Please design the cover for the cross tubes at the front and rear of an exercise bike; one shape serves both ends. People step on it: allow 1,000 N.

Datum: the tube's middle, x outwards from the bike, y along the tube, z from the floor. The tube is 60 mm wide and 550 long, from z = 20 to 60. M5 threaded seats face up at (0, ±168, 61) and (73, 0, 56), the last on a 40 mm wide bracket. The bike's body fills the space inboard of x = 16 between y = ±90. From z = 87 up it also reaches out over the cover, as far as y = ±100. Four M8 bolts hold the tube to the bike and are driven with the cover on: two from outside, with heads at x = 33 to 38, y = ±72, z = 40, and two from below, at (0, ±40).

At the front, 65 mm wheels turn at x = 66, z = 40, y = ±140; with their bolts they take y = 111 to 169 on either side. The bike rolls on them tipped up to 45 degrees.

Indoors, sweat and shoes. 6,000 a year, two per bike.

Shoes and sweat suit a 3 mm ABS moulding, but that wall alone shouldn't carry a person. Eight cross ribs, at y = ±50, ±105, ±190 and ±235, stand 0.5 mm above the tube, so they bear as soon as the cover gives. One of the six full-width ribs offers about 1.9 x 50 mm on the tube's flat top, and 1,000 N on that is 10.5 MPa. The two ribs at ±50 are too weak alone: the notch cuts them off at x = 16, which leaves 1.9 x 9 mm on the flat, and 1,000 N on that is 58 MPa, where ABS yields at about 40. So a ninth rib runs along the tube at x = 20, from y = -85 to 85, with the same thickness and the same 0.5 mm gap; 50 mm of it under a shoe brings the pressure back to 10.5 MPa. The bending of the skin between ribs needs a test.

The wheels and their bolts fit between the ribs at 105 and 190. The lower edge runs 10 mm above the floor but climbs to 52 mm on the outer side, so that it clears the floor when the bike is tipped onto its wheels. A socket reaches the tube's outer bolts under it, and the other two through the open bottom.

A notch on the inner side lets the body through. Three bosses with 5.5 mm holes stand on the threaded seats, and their pockets sink the screw heads. Ribs and pockets taper for the mould.

CAD program (build123d, mm):

```python
"""Stabiliser cover."""

import math
from functools import cache
from build123d import *

X, Y, Z = Vector(1, 0, 0), Vector(0, 1, 0), Vector(0, 0, 1)
SIDES = (1, -1)  # right, left
CUT = Mode.SUBTRACT
WALL = 3  # moulded covers
COVER_SCREWS = [(0, -168, 61), (0, 168, 61), (73, 0, 56)]  # on rivet nuts in the tube and in its bracket
COVER_ROWS = [(0, -93, 128, 102), (255, -63, 95, 70), (298, -60, 62, 66)]  # y, inner x, outer x, top
COVER_EDGE = [(-120, -20), (-120, 10), (60, 10), (92, 52), (140, 52), (140, -20)]
COVER_RIBS, RIB_FOOT = (50, 105, 190, 235), [(-140, 40), (-31.5, 40), (-31, 60.5), (31, 60.5), (31.5, 40), (92, 52), (140, 52)]  # y; they straddle the tube and bear on it
RIB_SECTION = [(-0.75, 38), (0.75, 38), (1.35, 105), (-1.35, 105)]
LONG_RIB = (20, 85)  # x, and half its length; it bears on the tube where the notch cuts the cross ribs short


def rod(at, along, d, length, end_d=None):
    plane = Plane(origin=at, z_dir=along)
    return Solid.make_cone(d / 2, end_d / 2, length, plane) if end_d else Solid.make_cylinder(d / 2, length, plane)


def outline(corners):
    """A face from corners (x, y) or (x, y, radius)."""
    face = Face(Wire.make_polygon([c[:2] for c in corners]))
    for x, y, *radius in corners:
        if any(radius):
            face = face.fillet_2d(radius[0], [face.vertices().sort_by_distance((x, y, 0))[0]])
    return face if face.normal_at().Z > 0 else -face


def across(face, half=400):
    """A side outline drawn across the bike."""
    return Solid.extrude(Plane.XZ.offset(half) * face, 2 * half * Y)


def blended(points, sizes):
    """Control points of a polygon whose corners are rounded from so far before each."""
    out = []
    for k, (p, size) in enumerate(zip(points, sizes)):
        ends = [p + (points[j] - p) * min(size / (points[j] - p).length, 0.98 * size / (size + sizes[j])) for j in (k - 1, (k + 1) % len(points)) if size]
        out += [ends[0], p, ends[1]] if size else [p]
    return out


def spans(sizes):
    """Which control points make each rounding, and the straight run after it."""
    out, k = [], 0
    for size in sizes:
        out += [(k, k + 1, k + 2), (k + 2, k + 3)] if size else [(k, k + 1)]
        k = out[-1][-1]
    return out


def skin(rows, corners, edges=(), inset=0, is_open=True):
    """A loft through rows of corners, flat at both ends. corners: the rounding of each corner; edges: that of each inner row (one size, or one a corner).
    With inset: the room inside a wall of that thickness, which runs out through the first row if is_open."""
    edges = [0, *(edges or [0] * (len(rows) - 2)), 0]
    owner = [k for k, size in enumerate(corners) for _ in range(3 if size else 1)]
    net = [blended([Vector(p) for p in row], corners) for row in rows]
    net = list(zip(*(blended(column, [e[k] if isinstance(e, list) else e for e in edges]) for k, column in zip(owner, zip(*net)))))
    n, last = len(owner), len(net) - 1
    area = lambda row: sum((row[i - 1].cross(row[i]) for i in range(n)), Vector())
    turn = math.copysign(1, sum((area(a) + area(b)).dot(sum(b, Vector()) - sum(a, Vector())) for a, b in zip(net, net[1:])))

    def moved(j, i):
        p, step = net[j][i], Vector()
        walls = [((net[j][(i + a) % n] - p).cross(net[j + b][i] - p).normalized() * (-a * b * turn), inset) for a in SIDES for b in SIDES if 0 <= j + b <= last]
        if j in (0, last):
            walls.append((area(net[j]).normalized() * (-turn if j else turn), -1 if is_open and not j else inset))
        for normal, depth in walls * 6:
            step += normal * (depth - step.dot(normal))
        return p + step

    if inset:
        net = [[moved(j, i) for i in range(n)] for j in range(last + 1)]
    sides = [Face.make_bezier_surface([[net[j][i % n] for i in span] for j in run]) for run in spans(edges)[:-1] for span in spans(corners)]
    caps = [Face(Wire([Edge.make_bezier(*(row[i % n] for i in span)) for span in spans(corners)])) for row in (net[0], net[-1])]
    solid = Solid(Shell(sides + caps))
    return solid if solid.volume > 0 else Solid(Shell([-face for face in sides + caps]))


@cache
def stabiliser_hull(inset):
    (_, *middle), (shoulder, *wide), (end, *narrow) = COVER_ROWS
    row = lambda y, inner, outer, top, lean=0: [(x, y - lean * z, z) for x, z in ((inner - 2, -10), (inner + 2, top), (outer - 4, top - 5), (outer + 1, -10))]
    half = [row(shoulder, *wide), row(end, *narrow, 0.08), row(end + 1, narrow[0] + 9, narrow[1] - 9, narrow[2] - 9, 0.08)]
    return skin([[(x, -y, z) for x, y, z in r] for r in half[::-1]] + [row(0, *middle)] + half, [0, 38, 9, 0], [6, 8, 240, 8, 6], inset, False)


def cover_notch():
    return Solid.extrude(Plane.YZ.offset(-120) * outline([(s * y, z) for s in SIDES for y, z in ((175, 0), (112, 38), (90, 38), (93, 120))[::s]]), 136 * X)


cover_pocket = lambda at, grow=0: rod(Vector(at) + (WALL - grow) * Z, Z, 10.5 + 2 * grow, 45, 12.5 + 2 * grow)

with BuildPart() as cover:
    with BuildSketch(Plane.YZ), Locations(*[(s * y, 0) for y in COVER_RIBS for s in SIDES]):
        Polygon(*RIB_SECTION, align=None)
    extrude(amount=135, both=True)
    with BuildSketch(Plane.XZ), Locations((LONG_RIB[0], 0)):
        Polygon(*RIB_SECTION, align=None)
    extrude(amount=LONG_RIB[1], both=True)
    add([across(outline([*RIB_FOOT, (140, 0), (-140, 0)])), cover_notch()], mode=CUT)
    add([rod(p, Z, 14.5, 40, 16.5) for p in COVER_SCREWS])
    add(stabiliser_hull(WALL / 2), mode=Mode.INTERSECT)
    add(stabiliser_hull(0).cut(stabiliser_hull(WALL), across(outline(COVER_EDGE)), cover_notch()))
    add([r for p in COVER_SCREWS for r in (rod(p, Z, 5.5, WALL), cover_pocket(p))], mode=CUT)

result = cover.part
```
